Between a robot's head and its nozzle cap there is a gap that should glow blue as a status light. Design the piece that closes it.

The head's roof is zero and is flat out to radius 95, but in front only to 85, where the screen's hollow cuts it; the cap's underside lies 37 mm above. Four screw towers, reaching out to radius 42, carry the cap, so this piece takes no load. A ring of LEDs lies on the roof between radius 53 and 61 and is 2 mm high. A drip dam stands outside it, to radius 66 and 5 mm high. Under the cap a centring ring of outside radius 44.5, 44.4 at its tip, projects 3 mm downward. Round it the cap's underside has a groove, 0.6 mm deep and out to radius 46.4, which clears a gate's stub. Mist settles on everything, and cleaners wipe it with disinfectant. The piece is put on before the cap, without fasteners if possible. Light should come out evenly, with no mark in view. 1,500 a year.

With the cap on its own towers, the neck can simply be trapped: it stands on the roof, reaches up 37 mm and is centred by the cap's ring with 0.5 mm of play. No screws or glue show.

The shape follows what it covers. A foot of radius 84 spreads over LEDs and dam, then the wall draws in to radius 47.5 and rises past the towers. The slope sheds drips outward, and passes above the dam.

Translucent blue polycarbonate spreads the LEDs' light and colours it, so no separate diffuser is needed. The wall is 2.5 mm throughout, which keeps the glow even and avoids sink marks. Bends are rounded by 3 and 8 mm. It is moulded upright, and both ends open freely, so no slides are needed. The gate is a disc across the upper opening, joined to the inner 0.9 mm of the rim all round; from a single point, the plastic would meet on the far side in a weld line that shows when lit. The disc is cut off to a stub of less than 0.6 mm, which the cap's groove clears and hides.

CAD program (CadQuery, mm):

```python
"""Neck. It stands on the head's roof, the brief's zero, which lies at z = 1210 here."""

import math
import cadquery as cq

THIN = 2.5  # small mouldings
NECK_Z = 1210
DISH_Z = 1247
NECK = [(84, NECK_Z), (83, 1214, 3), (48, 1227, 8), (47.5, DISH_Z)]


def inward(points, wall):
    """The line that lies a wall's thickness to the left; open ends stay level."""
    normals = []
    for here, after in zip(points, points[1:]):
        way = (cq.Vector(*after[:2]) - cq.Vector(*here[:2])).normalized()
        normals.append(cq.Vector(-way.y, way.x))

    result = [(points[0][0] + wall / normals[0].x, points[0][1])]
    for (x, z, r), a, b in zip(points[1:-1], normals, normals[1:]):
        shift = (a + b) * (wall / (1 + a.dot(b)))
        radius = r - math.copysign(wall, a.cross(b).z)
        result.append((x + shift.x, z + shift.y, radius))
    result.append((points[-1][0] + wall / normals[-1].x, points[-1][1]))
    return result


def turned(points):
    """A solid turned piece, in (radius, height); a corner with a third number is rounded by it."""
    outline = [(0, points[0][1]), *[p[:2] for p in points], (0, points[-1][1])]
    body = cq.Workplane("XZ").polyline(outline).close().revolve(360, (0, 0, 0), (0, 1, 0))
    for _, z, r in points[1:-1]:
        body = (
            body.edges("%CIRCLE")
            .edges(cq.selectors.NearestToPointSelector((0, 0, z)))
            .fillet(r)
        )
    return body


neck = turned(NECK).cut(turned(inward(NECK, THIN)))

result = neck
```
